The bell is the turning outer shell of a small drone motor, and drives the propeller. Heights are from the motor's mounting face.

It holds a steel ring, 19.36 mm outside and 17 mm inside, from 3.7 to 9.5 mm, with 0.8 mm thick magnets bonded inside it; both must stop at 9.5 mm. The fixed coils inside reach 13.3 mm across and 10.35 mm high. They leave an 8.9 mm opening in the middle, where the fixed bearing tube ends at 9.5 mm. The shaft has a 2 mm s6 seat for the bell; a 2.8 mm collar ends at 9.9 mm, and the bell must stand on it. The propeller's hub, 9 mm across, sits at 12.8 mm. Two M2 screws, 2.5 mm either side of the axis, reach 2.5 mm down.

Speed is up to 33,000 rpm, thrust 4.4 N, torque 40 mN·m. The coils have no other cooling than air through the motor. Crashes are frequent. Yearly need: 20,000.

Ring seat and shaft bore must run true to each other at 33,000 rpm, so both are turned in one chucking. 7075 aluminium is light and strong enough for short M2 threads and a press fit.

The hub is 2.9 mm long, from the collar to the propeller's face. Its bore is 2 H7 for the s6 seat, and the two M2 threads run right through it.

The cup is 21 mm across, with a 0.8 mm wall round a 19.4 mm seat, which leaves the ring 0.02 mm a side for adhesive. At 9.5 mm a ledge narrows to 16.6 mm. It stops the ring and overlaps the magnets by 0.2 mm.

Above the ledge, four sloping spokes, 2.2 mm wide, join band and hub. The windows between them let air reach the coils. The underside is cut to 10.9 mm in the middle and slopes at 30 degrees outside 12.6 mm, so it clears the coil ends by at least 0.3 mm.

The part in OpenSCAD (millimetres):

```openscad
// Bell.

$fn = 96;
eps = 0.005;

M2 = 2;
BEARING_BORE = 2;
BELL_D = 21;
BELL_Z = 3.7;
BAND_TOP = 10;
BELL_TOP = 12.8;
BELL_HUB_D = 8.6;
// ring and magnets stop on the ledge
BELL_SEAT = 19.4;
SEAT_TOP = 9.5;
LEDGE_D = 16.6;
WINDOW_D = 16.6;
CEILING_D = 12.6;
CEILING_Z = 10.9;
CEILING_SLOPE = 30;
HUB_BOSS_D = 7.6;
HUB_Z = 9.9;
SPOKES = 4;
SPOKE_W = 2.2;
SPOKE_TURN = 35;
SPOKE_BLEND_R = 1.2;
EDGE = 0.2;
PROP_SCREW_R = 2.5;

r = BELL_D / 2;
seat = BELL_SEAT / 2;
bore = BEARING_BORE / 2;
boss = HUB_BOSS_D / 2;
ledge = LEDGE_D / 2;
eaves = CEILING_Z - (LEDGE_D - CEILING_D) / 2 * tan(CEILING_SLOPE);

// The opening between two spokes, from the hub out to reach.
module bell_window(reach) {
    offset(r = SPOKE_BLEND_R) offset(delta = -SPOKE_BLEND_R)
        intersection() {
            difference() {
                circle(reach + eps);
                circle(BELL_HUB_D / 2 - eps);
            }
            translate([SPOKE_W / 2, SPOKE_W / 2]) square(BELL_D);
        }
}

module cup() {
    rotate_extrude()
        polygon([
            [bore, HUB_Z + EDGE], [bore + EDGE, HUB_Z],
            [boss, HUB_Z], [boss, CEILING_Z],
            [CEILING_D / 2, CEILING_Z], [ledge, eaves],
            [ledge, SEAT_TOP], [seat, SEAT_TOP],
            [seat, BELL_Z + EDGE], [seat + EDGE, BELL_Z],
            [r - EDGE, BELL_Z], [r, BELL_Z + EDGE],
            [r, BAND_TOP], [BELL_HUB_D / 2, BELL_TOP], [bore, BELL_TOP]
        ]);
}

difference() {
    cup();

    for (i = [0 : SPOKES - 1])
        rotate([0, 0, i * 360 / SPOKES]) {
            translate([0, 0, BAND_TOP])
                linear_extrude(BELL_TOP) bell_window(r + 2);
            translate([0, 0, SEAT_TOP - 1])
                linear_extrude(BAND_TOP - SEAT_TOP + 1 + eps) bell_window(WINDOW_D / 2);
        }

    for (a = [0, 180])
        rotate([0, 0, a - SPOKE_TURN])
            translate([PROP_SCREW_R, 0, 0])
                cylinder(r = M2 / 2, h = BELL_TOP + 1);
}
```
